Close the top of a power module's case, 20,000 a year, so that gel can be run in to 43.75 mm without leaking (heights from the mounting face, x and y from its middle). The part meets a 124 × 60 mm housing rim, 2 mm thick and 40.5 mm high, its corners cut back 12.2 mm, and passes upright straps of 25 × 3 mm at (25, 24) and (−25, −24) and 27 × 3 mm at x = 57.6, folded over a 26.4 mm bracket from x = 60. At (±25, 0) it stops loose M10 nuts turning at 12 Nm under the folded straps, at 49 mm, and insulates bolts reaching to 32 mm from earthed clamps, whose 22.4 mm mouths at 39 mm narrow to 16 mm bores, open to 28.35 mm; terminals need 12 mm creepage, with V-0 and −40 to 125 °C.

The gel stands 3.25 mm above the rim, so the joint must be tight before filling. A 1.2 mm lip enters the housing with 0.15 mm play and lengthens the glue path. Two jambs close on the bracket, 0.15 mm a side at the rim, and rise 2 mm above the gel.

V-0 glass-filled PBT insulates, and injection moulding forms the pockets and slots in one piece. Each hexagon pocket, 16.4 mm across flats, holds its 8.4 mm high nut 0.4 mm below the strap. The bolt lifts the nut, so no plastic is clamped. Below it, a closed well ends 1 mm under the bolt's tip and hangs in the clamp's bore with 1 mm of room around it.

The two 25 mm straps pass slots of 27.5 × 3.6 mm and fold over 1 mm high ribs. Over 15 mm of surface separates a slot from the collar round the third strap. Two 4 mm ports fill and vent the case.

The model, in CadQuery:

```python
"""Lid."""

from math import atan, cos, degrees, radians, tan
import cadquery as cq

BASE_L, BASE_W, BASE_T = 124, 60, 10
STACK_X = 25  # each stack stands under its terminal
SCREW_HEAD = (9.5, 2.75, 3)  # ISO 7380: across, high, key
WALL, DRAFT, SHUT_OFF = 2, 1, 3
SEAL_T = 0.8
SCALLOP, SCALLOP_R = 12.2, 5  # passes an ISO 7089 M6 washer
FOOT_Z, RIM_Z, EAVES_Z, LID_Z = BASE_T + SEAL_T, 40.5, 44.5, 48
FOOT_INSET = (RIM_Z - FOOT_Z) * tan(radians(DRAFT))
LID_BEVEL = 4
ROOF_R, INSIDE_R = 3, 0.7
LIP_T, LIP_H, LIP_PLAY = 1.2, 1.5, 0.15
COLLAR_X, COLLAR_Z, COLLAR_T, COLLAR_BEVEL, COLLAR_GAP = 54.3, 50.5, 1.2, 2, 28.8
SLOT_L, SLOT_W, RIB_W, RIB_R = 27.5, 3.6, 1.6, 0.7
PORT_Y, PORT_D = 14.5, 4  # the gel's filler and vent, covered by terminals 2 and 3 once these are folded
BRACKET_X = 82
ANVIL_W = 26.4
JAMB_PLAY = 0.2
STRAP_T = 3
STRAP_W = 25
TOP_Z = 52
SEAT_Z = TOP_Z - STRAP_T
AC_X = 70
DC_RISER = 22.5
PAD_LAP = 0.05  # lapped off each face of a strap that carries current or heat in a stack
NUT_Z, POCKET_AF, POCKET_FLOOR = 40.2, 16.4, 1.3
WELL_D, WELL_Z, WELL_WALL = 11, 31, 1.5  # closed room for a bolt that enters by 20 at most
CERAMIC_T = 1.5
CHIP_T = 0.4
DISC_T, FOIL_T = 1, 0.3
PIECE_H = 4
INSULATOR_T = 1.5
WASHER_T = 2.8
SPRING_T = 2.5
SPRING_FREE, SPRING_SQUEEZE = 3.45, 0.6  # as held by the screws alone
PLATE_T = 5
BAR_Z = BASE_T + CERAMIC_T
LOWER_Z = BAR_Z + STRAP_T - 2 * PAD_LAP
CHIP_Z = LOWER_Z + DISC_T + FOIL_T
GATE_Z = CHIP_Z + CHIP_T
PIECE_Z = GATE_Z + FOIL_T + DISC_T
PAD_Z = PIECE_Z + PIECE_H
INSULATOR_Z = PAD_Z + STRAP_T - PAD_LAP
WASHER_Z = INSULATOR_Z + INSULATOR_T
SPRING_Z = WASHER_Z + WASHER_T
PLATE_Z = SPRING_Z + SPRING_T + SPRING_FREE - SPRING_SQUEEZE
GEL_Z = PLATE_Z + PLATE_T + SCREW_HEAD[1] + 2  # the gel buries all earthed steel by 2 or more
JAMB_Z = GEL_Z + 2  # up to here the lid closes round the bracket's back


def at_stacks(y=0, z=0):
    """A workplane with a point in each stack, the second stack being turned by half a turn."""
    points = [(STACK_X, y), (-STACK_X, -y)]  # thyristor, diode
    return cq.Workplane("XY", origin=(0, 0, z)).pushPoints(points)


def band(start, end, width, z=0):
    """A rectangle along x, centred on y = 0."""
    return cq.Workplane("XY", origin=((start + end) / 2, 0, z)).rect(end - start, width)


def case_outline(inset=0):
    """The case at its seam, with corners scalloped for the fixing screws."""
    return (
        cq.Sketch()
        .rect(BASE_L - 2 * inset, BASE_W - 2 * inset)
        .rarray(BASE_L, BASE_W, 2, 2)
        .rect(2 * (SCALLOP + inset), 2 * (SCALLOP + inset), mode="s")
        .reset()
        .vertices("not (<X or >X or <Y or >Y)")
        .fillet(SCALLOP_R + inset)
        .reset()
    )


def inside_outline(play=0):
    """The inside of the case at its seam, with rounded corners."""
    return (
        case_outline(WALL + play)
        .vertices("<X or >X or <Y or >Y")
        .fillet(INSIDE_R + FOOT_INSET - play)
        .reset()
    )


def hanging(outline, top, bottom, taper=DRAFT):
    """A drafted prism that narrows from its top downward, from an outline at z = 0."""
    return outline.extrude(top - bottom, taper=taper).mirror("XY", (0, 0, top / 2))


def lid_room():
    # The hollow under the lid leaves a lip along the sides and ends
    inset = WALL + LIP_PLAY + LIP_T
    outline = case_outline(WALL).rect(BASE_L - 2 * inset, BASE_W - 2 * inset, mode="i").reset()
    return (
        cq.Workplane("XY", origin=(0, 0, RIM_Z - LIP_H))
        .placeSketch(outline)
        .extrude(LID_Z - WALL - RIM_Z + LIP_H, taper=DRAFT)
        .faces(">Z")
        .edges()
        .fillet(ROOF_R)
    )


def collar_gap():
    """The opening in the lid's end through which terminal 1 rises."""
    # Two jambs narrow it to a glue line beside the bracket's back, so that the case holds gel above its seam
    jambs = (
        band(BASE_L / 2 - WALL, BRACKET_X, BASE_W, RIM_Z - LIP_H)
        .extrude(JAMB_Z - RIM_Z + LIP_H, taper=DRAFT)
        .cut(hanging(band(COLLAR_X, AC_X, ANVIL_W + 2 * JAMB_PLAY), JAMB_Z, RIM_Z - LIP_H, DRAFT / 2))
    )
    return hanging(band(COLLAR_X + COLLAR_T, AC_X, COLLAR_GAP), COLLAR_Z, RIM_Z - LIP_H, SHUT_OFF).cut(jambs)


def nut_rooms(wall=0, floor=0):
    """The nut pockets and bolt wells, or the bosses round them."""
    pockets = at_stacks().polygon(6, (POCKET_AF + 2 * wall) / cos(radians(30)))
    wells = at_stacks().circle(WELL_D / 2 + wall)
    return hanging(pockets, LID_Z, NUT_Z - floor, DRAFT / 2).union(hanging(wells, NUT_Z, WELL_Z - floor))


slot_y = DC_RISER + STRAP_T / 2
collar = (
    band(COLLAR_X, BASE_L / 2, BASE_W - 2 * SCALLOP, RIM_Z)
    .extrude(COLLAR_Z - RIM_Z, taper=DRAFT)
    .faces(">Z")
    .edges("not <X")
    .chamfer(COLLAR_BEVEL)
)
ribs = (  # terminals 2 and 3 are folded over them
    at_stacks(slot_y - (SLOT_W + RIB_W) / 2, LID_Z)
    .rect(STRAP_W, RIB_W)
    .extrude(SEAT_Z - LID_Z, taper=DRAFT)
    .faces(">Z")
    .edges("|X")
    .fillet(RIB_R)
)
roof = (
    cq.Workplane("XY", origin=(0, 0, EAVES_Z))
    .placeSketch(case_outline((EAVES_Z - RIM_Z) * tan(radians(DRAFT))))
    .extrude(LID_Z - EAVES_Z, taper=degrees(atan(LID_BEVEL / (LID_Z - EAVES_Z))))
)
lip = hanging(cq.Workplane("XY").placeSketch(inside_outline(LIP_PLAY)), RIM_Z, RIM_Z - LIP_H)
lid = (
    cq.Workplane("XY", origin=(0, 0, RIM_Z))
    .placeSketch(case_outline())
    .extrude(EAVES_Z - RIM_Z, taper=DRAFT)
    .union(roof)
    .union(collar)
    .union(ribs)
    .union(lip)  # lip inside the housing
    .cut(lid_room())
    .cut(collar_gap())
    .cut(hanging(at_stacks(slot_y).rect(SLOT_L, SLOT_W), LID_Z, LID_Z - 2 * WALL))
)

# Bosses, then the nut pockets and bolt wells in them
lid = lid.union(nut_rooms(WELL_WALL, POCKET_FLOOR)).cut(nut_rooms())

# The bosses' corners stand clear of the clamp plates
lid = (
    lid.edges()
    .filter(lambda e: abs(e.Center().z - (NUT_Z - POCKET_FLOOR)) < 0.01 and not e.IsClosed())
    .chamfer(POCKET_FLOOR)
)
ceiling = max(
    lid.faces("|Z").filter(lambda f: EAVES_Z < f.Center().z < LID_Z - WALL / 2).vals(),
    key=lambda f: f.Area(),
)
lid = lid.newObject([edge for wire in ceiling.innerWires() for edge in wire.Edges()]).fillet(INSIDE_R)
lid = lid.cut(hanging(at_stacks(PORT_Y).circle(PORT_D / 2), LID_Z, LID_Z - WALL))

result = lid
```
